- Closes the starboard end of a centre wing and receives the outer panel, which rises at 7°.
- Datum: centreline, leading edge, flat underside; mm.
- Section: R180/10.5°, R4.5/129.5°, R42/25°, R180/15.5°, R590/11° from 37.1 aft on the underside, 0.6 straights between, chord 245.
- Skins, 0.5 thick, and between them a solid leading-edge strip, 7 deep from the nose, end at 354. The joint plane meets the underside at 360 and leans inboard 7°.
- A 16 spar ends at 352, centred 72 aft, 13 up; a bent 14 tube leaves it for the panel.
- In the joint plane: a 4 pin at 175/8 projects 20 from the panel; a 14 × 7 socket sits at 116/12; a 2 hinge rod at 197/5.4 projects 3.3.
- The panel's slot is 8.4 × 5.7, centred 45 aft, floor 2.6 up; an M3 screw enters from below, 11 outboard.
- The tube takes bending; twist of 1 N·m remains. 100 a year.

The rib has to turn 7° and hold five interfaces in register, so it is one printed nylon piece.

A 6 mm deep core fits between the skins with 1 mm walls. Outside them a wedge continues the wing's surface, 6 mm wide at the bottom and about 3 at the top. A 1.2 mm face closes the joint plane, with round windows to save weight.

The spar sits in a 16.2 mm socket. Beyond it a 15.2 mm bore clears the tube's bend. The pin's bore is 4.25 mm and opens in a cone 3 mm deep. Twist of 1 N·m over the 103 mm from tube to pin is only 10 N.

The tongue is 8 × 5.4 mm and 17 mm long, shorter than the pin's 20, so the pin finds its hole first. Its end is chamfered 1.5 mm, and a 4 mm hole takes an M3 insert.

The model, in build123d:

```python
"""Joint rib starboard."""

import math
from build123d import *

BOND = 0.1
CHORD = 245
SKIN = 0.5
JOINT_Y = 360
DIHEDRAL = 7
FLAT_FROM, LAND, RUN_OUT = 37.1, 0.6, 65.9
NOSE_STRIP = 7
FOIL_ARCS = [(180, 10.5), (4.5, 129.5), (42, 25), (180, 15.5), (590, 11)]
CENTRE_HALF = 354
SPAR_AT = (72, 13)
SPAR_D = 16
JOINER_D = 14
LOCATOR_AT = (175, 8)
LOCK_X = 45
PANEL_PLUG_AT = (116, 12)
AILERON_AT = (197, 5.4)
HINGE_ROD = (-3.3, 512.7)


def way(angle):
    return Vector(math.cos(math.radians(angle)), math.sin(math.radians(angle)))


def block(x0, x1, y0, y1, z0, z1):
    return Solid.make_box(abs(x1 - x0), abs(y1 - y0), abs(z1 - z0), Plane((min(x0, x1), min(y0, y1), min(z0, z1))))


def rod(d, start, end):
    start, end = Vector(start), Vector(end)
    return Solid.make_cylinder(d / 2, (end - start).length, Plane(start, z_dir=end - start))


def foil_edges(inset=0):
    """The wing's outline in XY from the lower trailing edge round to the upper one, and its last point."""
    at, heading = Vector(FLAT_FROM, inset), 180
    edges = [Edge.make_line((CHORD, inset), at)]
    for k, (radius, angle) in enumerate(FOIL_ARCS):
        end = at + way(heading - angle / 2) * 2 * (radius - inset) * math.sin(math.radians(angle / 2))
        edges.append(Edge.make_tangent_arc(at, way(heading), end))
        heading -= angle
        at = end + way(heading) * (LAND if k < len(FOIL_ARCS) - 1 else RUN_OUT)
        edges.append(Edge.make_line(end, at))
    return edges, at


def foil(inset=0):
    """The wing's section in XY; inset, it ends where it is 1.2 deep."""
    edges, end = foil_edges(inset)
    if inset > 0:
        slope = way(180 - sum(angle for _, angle in FOIL_ARCS))
        end += slope * ((inset + 1.2 - end.Y) / slope.Y)
        edges = [Edge.make_line((end.X, inset), (FLAT_FROM, inset)), *edges[1:-1], Edge.make_line(edges[-1] @ 0, end)]
    return Face(Wire([*edges, Edge.make_line(end, edges[0] @ 0)]))


def spanwise(y):
    """The plane of a section at that span station: its x is aft, its y up."""
    return Plane(origin=(0, y, 0), x_dir=(1, 0, 0), z_dir=(0, -1, 0))


def wing_prism(y0, y1, inset=0):
    return Solid.extrude(spanwise(y0) * foil(inset), (0, y1 - y0, 0))


def across(d, x, z, y0, y1):
    """A cylinder along Y."""
    return rod(d, (x, y0, z), (x, y1, z))


def upright(d, x, y, z0, z1):
    return rod(d, (x, y, z0), (x, y, z1))


def facing(at, out, x_dir=None):
    """The place of a piece whose own Z points that way."""
    return Plane(origin=Vector(at), z_dir=Vector(out), x_dir=x_dir).location


def either(piece, side):
    """The starboard piece (1), or its mirror image for port (-1)."""
    return piece if side > 0 else piece.mirror(Plane.XZ)


PORT = (0, -1, 0)
INSIDE = SKIN + BOND


def wing_core(y0, y1, end=CHORD):
    """The room between the skins, behind the leading edge's strip."""
    return wing_prism(y0, y1, INSIDE) & block(NOSE_STRIP + BOND, end, y0 - 1, y1 + 1, -1, 40)


LOCK_S = 11


def rib_room(y0, y1, keep):
    """The hollow of a printed rib, less what stays standing in it."""
    return (wing_prism(y0, y1, INSIDE + 1) & block(NOSE_STRIP + BOND + 1, 218, y0, y1, -1, 40)).cut(*keep)


def plug_pocket(y0, y1, grow=0):
    x, z = PANEL_PLUG_AT
    return block(x - 7.1 - grow, x + 7.1 + grow, y0, y1, z - 3.6 - grow, z + 3.6 + grow)


RIB_WINDOWS = [(22, 11, 11), (98, 13, 13), (140, 11, 13), (158, 9.5, 10)]
ROOT = Pos(0, JOINT_Y, 0) * Rot(DIHEDRAL, 0, 0)
side = 1

inner = CENTRE_HALF - 6
keep = [across(SPAR_D + 3, *SPAR_AT, 300, 400), ROOT * across(7, *LOCATOR_AT, -30, 5), ROOT * across(11, *LOCATOR_AT, -3.5, 5), ROOT * across(6, *AILERON_AT, -6, 5), ROOT * plug_pocket(-30, 5, 1), ROOT * block(-5, 300, -1.2, 20, -20, 60), block(LOCK_X - 5, LOCK_X + 5, 300, 400, 0, 12)]
tongue = block(LOCK_X - 4, LOCK_X + 4, -1, LOCK_S + 6, 2.6, 8)
funnel = facing((LOCATOR_AT[0], 0.1, LOCATOR_AT[1]), PORT) * Solid.make_cone(4.6, 2, 3)  # the pin finds it before the tongue enters
with BuildPart() as wedge:
    add([wing_prism(CENTRE_HALF, JOINT_Y + 2), wing_core(inner, CENTRE_HALF)])
    add(ROOT * block(-5, 300, 0, 20, -20, 60), mode=Mode.SUBTRACT)
    add(rib_room(inner - 1, JOINT_Y + 1, keep), mode=Mode.SUBTRACT)
    add(ROOT * tongue.chamfer(1.5, None, tongue.edges().group_by(Axis.Y)[-1]))  # tongue for the lock screw
    add([across(SPAR_D + 2 * BOND, *SPAR_AT, 300, CENTRE_HALF - 2), across(JOINER_D + 1.2, *SPAR_AT, 300, 400)], mode=Mode.SUBTRACT)
    add([ROOT * across(4.25, *LOCATOR_AT, -30, 5), ROOT * funnel, ROOT * plug_pocket(-30, 5), ROOT * upright(4, LOCK_X, LOCK_S, 2, 9)], mode=Mode.SUBTRACT)
    add([ROOT * across(3, *AILERON_AT, HINGE_ROD[0] - 0.3, 1), *[ROOT * across(d, x, z, -2, 1) for x, z, d in RIB_WINDOWS]], mode=Mode.SUBTRACT)

result = either(wedge.part, side)
```
